In a welding robot's elbow, two bearings carry the turning forearm. This part holds their outer rings in the housing and carries the seal that keeps the grease in.

Distances count from the housing's front face, on the forearm's axis.
- The bearing bore is 110.03 mm. The outer ring's face lies 4 mm inside it. A spacer between the two outer rings, ground in grades of 0.02, is chosen so that this part nips them.
- An O-ring lies round the bore in a step of 116 mm, 1.5 deep, open to the front.
- Eight M4 threads on a 123 circle, the first level with the axis. The front face is an octagon about 140 across flats, with flats facing the threads.
- The shaft is 90 mm; its lip seal is 90 x 105 x 6.
- The forearm turns 7 mm in front of the face. There it stays within 55 mm of the axis.
- The bearing pushes outward with up to 2 kN, mostly on one side.
- A zero mark is needed on the front, 54.5 below the axis.
- Dust and spatter outside; 3,000 a year.

With 7 mm to the turning forearm, a 6 mm plate leaves 1 mm of air. The screws' button heads stand 2.2 mm higher, but they begin 57.7 mm from the axis, outside the forearm's 55. The plate is milled from 6061-T6, tumbled and painted.

A spigot 4 mm long reaches the outer ring. It is 109.79 across, loose in the bore, because the part centres no gear and the lip seal follows small offsets. The seal's 105 seat is bored from the spigot's side, and a 2 mm web with a 92 hole stops the seal from walking out.

That leaves a narrow ring to press on the bearing, about 1.4 mm wide after its chamfers, or 470 mm². If eight M4 screws at 2.5 kN put all their 20 kN through it, it bears 42 MPa, which the alloy takes. The same 20 kN is ten times the bearing's push, but that push is mostly on one side. If two screws took it all, and the plate pried on its edge, 14.3 mm from the ring's middle and 6.5 from the screws, each would bear 2.2 kN of its 2.5. It holds, with little to spare in that worst case.

The plate is an octagon 136 across flats, just inside the housing's face. It covers the O-ring's step and leaves 6.5 mm from each screw's centre to the edge. A drilled pip marks zero.

CAD program (CadQuery, mm):

```python
"""J4 retainer."""

import math
import cadquery as cq

CLEARANCE = {3: 3.4, 4: 4.5, 5: 5.5, 6: 6.6, 8: 9, 10: 11, 16: 18}  # ISO 273, medium, but for M16, where that is 17.5
LEAD_IN = 0.5
SPIGOT_PLAY = 0.04
DRILL_POINT = 140
MILLED_PLAY = 0.15  # on large pilots that centre no gear
ELBOW_X = (22, 109)
J4_BEARING = (85, 110, 13)
J4_BEARING_X = (67, 92)
J4_FRONT_SEAL = (90, 105, 6)
RETAINER_AF = 136
RETAINER_T = 6
FOREARM_HALF_WIDTH = 51


def zero_mark(at):
    """One of two pips that stand side by side across a joint at its zero, well within one turn of its motor."""
    tip = -1 - 1 / math.tan(math.radians(DRILL_POINT / 2))
    return (
        cq.Workplane("XZ", origin=at)
        .polyline([(0, 1), (1, 1), (1, -1), (0, tip)])
        .close()
        .revolve(360, (0, 0, 0), (0, 1, 0))
    )


RETAINER_PILOT = J4_BEARING[1] - MILLED_PLAY - 0.02
RETAINER_SPIGOT = ELBOW_X[1] - J4_BEARING_X[1] - J4_BEARING[2]

cover = (
    cq.Workplane("XY")
    .polygon(8, RETAINER_AF, circumscribed=True)
    .extrude(RETAINER_T)
    .edges("|Z")
    .fillet(6)
)

spigot = (
    cq.Workplane("XY", origin=(0, 0, -RETAINER_SPIGOT))
    .circle((RETAINER_PILOT - SPIGOT_PLAY) / 2)
    .extrude(RETAINER_SPIGOT + 1)
)
seal_seat = (
    cq.Workplane("XY", origin=(0, 0, -RETAINER_SPIGOT))
    .circle(J4_FRONT_SEAL[1] / 2)
    .extrude(RETAINER_SPIGOT + RETAINER_T - 2)
)
bore = cq.Workplane("XY").circle((J4_FRONT_SEAL[0] + 2) / 2).extrude(RETAINER_T)
screw_holes = (
    cq.Workplane("XY")
    .polarArray(123 / 2, 0, 360, 8)
    .circle(CLEARANCE[4] / 2)
    .extrude(RETAINER_T)
)

# The spigot's outer edge and the seal's lead-in
cover = cover.union(spigot).cut(seal_seat).faces("<Z").edges().chamfer(LEAD_IN)

result = (
    cover.cut(bore)
    .cut(screw_holes)
    .cut(zero_mark((0, -FOREARM_HALF_WIDTH - 3.5, RETAINER_T)))
)
```
